Turned by a hand crank, this toothed wheel grips the outside of a can's rim and drives the can round past a fixed knife.

It sits on an upright arbor with a right-hand M8 thread, cranked clockwise from above. The free height is 9.4 mm, between a washer above and a bush flange below; some end play must remain. When there is no can, the knife rests 13.3 mm from the axis and must not touch the teeth. Seams 1.0 to 1.5 mm thick must be gripped.

The rim arrives from below and stops 7.5 mm above the wheel's underside. While turning, it has to stay up against that stop by itself.

A can 157 mm across should take 8 turns at most. Drag at the rim is up to 400 N, and the knife presses with 450 N. Washed in hot detergent. 4,000 a year.

The knife's rest position sets the diameter. At 25.2 mm over the teeth the gap is 0.7 mm: clear of the knife, yet less than the thinnest seam. One turn feeds 79 mm, so a 157 mm can takes 6.2 turns.

There are 30 teeth of module 0.7, hobbed thin to a keen tip that bites the rim. Their 28-degree right-hand slant turns 400 N of drag into 400 × tan 28° = 213 N that draws the rim up to its stop.

The wheel is 9 mm high, which leaves 0.4 mm of end play. Under the teeth a cone, 1 mm deep over 2 mm of height, lets the arriving rim slip past.

The M8 thread runs right through, with a small countersink on top. Clockwise cranking tightens it, so no key is needed. The material is 420 stainless, turned, tapped and hobbed while soft, then hardened.

The part in FreeCAD (millimetres):

```python
"""Drive wheel. Keen teeth bite the rim; their right-hand slant draws it up against its stop."""

from math import cos, pi, radians, sin, tan
import FreeCAD as App
import Part
from FreeCAD import Vector

WHEEL_H = 9
WHEEL_LEAD, WHEEL_LEAD_H = 1, 2  # a cone under the teeth lets the rim pass
MODULE = 0.7
TEETH = 30
HELIX = 28
THINNING, TOOTH_LAND, TOOTH_ROOT = 0.33, 0.05, 1.52  # the teeth are hobbed thin, to a keen tip
PITCH_D = MODULE * TEETH / cos(radians(HELIX))
WHEEL_D = PITCH_D + 2 * MODULE
THREAD_D = 8
WHEEL_MOUTH = 8.6
LEAD_SEAM = 8  # degrees; keeps the cone's seam in a gap between teeth

widths = [(PITCH_D / 2 - 1.25 * MODULE, TOOTH_ROOT), (PITCH_D / 2, pi * PITCH_D / TEETH / 2 - THINNING), (WHEEL_D / 2, TOOTH_LAND)]
flank = [(r, width / 2 / r) for r, width in widths]
tooth = [(r, -a) for r, a in flank] + flank[::-1]
twist = 2 * WHEEL_H * tan(radians(HELIX)) / PITCH_D
polar = [(r, a + k * 2 * pi / TEETH - twist / 2) for k in range(TEETH) for r, a in tooth]
teeth = [Vector(r * cos(a), r * sin(a), 0) for r, a in polar]

lead_points = [
    Vector(WHEEL_D / 2 - WHEEL_LEAD, 0, 0),
    Vector(WHEEL_D / 2 + WHEEL_LEAD, 0, 0),
    Vector(WHEEL_D / 2 + WHEEL_LEAD, 0, 2 * WHEEL_LEAD_H),
]
lead = Part.Face(Part.makePolygon(lead_points + lead_points[:1])).revolve(Vector(0, 0, 0), Vector(0, 0, 1), 360)
lead.rotate(Vector(0, 0, 0), Vector(0, 0, 1), LEAD_SEAM)

spine = Part.Wire(Part.makeLine(Vector(0, 0, 0), Vector(0, 0, WHEEL_H)))
helix = Part.Wire(Part.makeHelix(2 * pi * WHEEL_H / twist, WHEEL_H, 1).Edges)
sweep = Part.BRepOffsetAPI.MakePipeShell(spine)
sweep.setAuxiliarySpine(helix, True, 0)
sweep.add(Part.makePolygon(teeth + teeth[:1]))
sweep.build()
sweep.makeSolid()

bore = Part.makeCylinder(THREAD_D / 2, WHEEL_H)
mouth = Part.makeCone(0, WHEEL_MOUTH / 2, WHEEL_MOUTH / 2, Vector(0, 0, WHEEL_H - WHEEL_MOUTH / 2))
wheel = sweep.shape().cut(lead).cut(bore.fuse(mouth))

result = wheel
Part.show(result)
```
